- The hollow column of a small gantry is open at its top; this piece closes it against dust, wire ends and fingers.
- Column section: 28 x 100 mm, corner radius 1.5, with two grooves 3 mm wide and 1 mm deep down each side.
- It has three chambers, each 20 mm wide. Measured from the front edge they run from 8 to 14, 26 to 40 and 49.5 to 84.5 mm. The metal between them is solid and can be tapped.
- The rearmost chamber may hold cables, which stay about 40 mm below the top.
- Over the right-hand column a drag chain rolls in when the gantry's carriage is at its right end. It runs 47 to 87 mm from the front edge, and at the column's inner side it comes down to about 3.5 mm above the rim.
- Load: a hand resting on it.
- It is in plain view and must come off for work on the cables.
- 600 a year.

A lid that lies on the column's rim is enough; a plug would have to fit three chambers. I cut it by laser from 3 mm aluminium 5052, tumble the edges and anodise it to match the column. Its outline is the column's own, 28 x 100 mm with 1.5 mm corners, so no lip stands out, save 1 mm over each groove.

Two M3 screws hold it, through 3.4 mm holes. They must land in solid metal: one is 4 mm from the front edge, in the middle of the 8 mm front wall, and the other 20 mm from it, in the middle of the 12 mm web. Neither comes near the cable chamber. Behind them the plate simply rests on the rim, and a hand can only press it down onto that.

On the right-hand column the 3 mm plate leaves only about 0.5 mm under the drag chain, so it must not be made thicker. Before the first run, push the carriage to its right end by hand and see that the chain does not rub. The chain can trap a hand against this cap: keep hands off it while the machine runs.

The part in CadQuery (millimetres):

```python
"""Column cap. The column's front edge is at y = 90, and its rim at z = 0."""

import cadquery as cq

COLUMN_W = 28
COLUMN_FRONT = 90
COLUMN_BACK = 190
CAP_T = 3
CAP_SCREWS = (94, 110)
CLEAR = {3: 3.4, 4: 4.5, 5: 5.5, 6: 6.6, 8: 9}

cap = (
    cq.Workplane("XY")
    .center(0, (COLUMN_FRONT + COLUMN_BACK) / 2)
    .rect(COLUMN_W, COLUMN_BACK - COLUMN_FRONT)
    .extrude(CAP_T)
    .edges("|Z")
    .fillet(1.5)
)
cap = cap.cut(
    cq.Workplane("XY")
    .pushPoints([(0, y) for y in CAP_SCREWS])
    .circle(CLEAR[3] / 2)
    .extrude(CAP_T)
)

result = cap
```
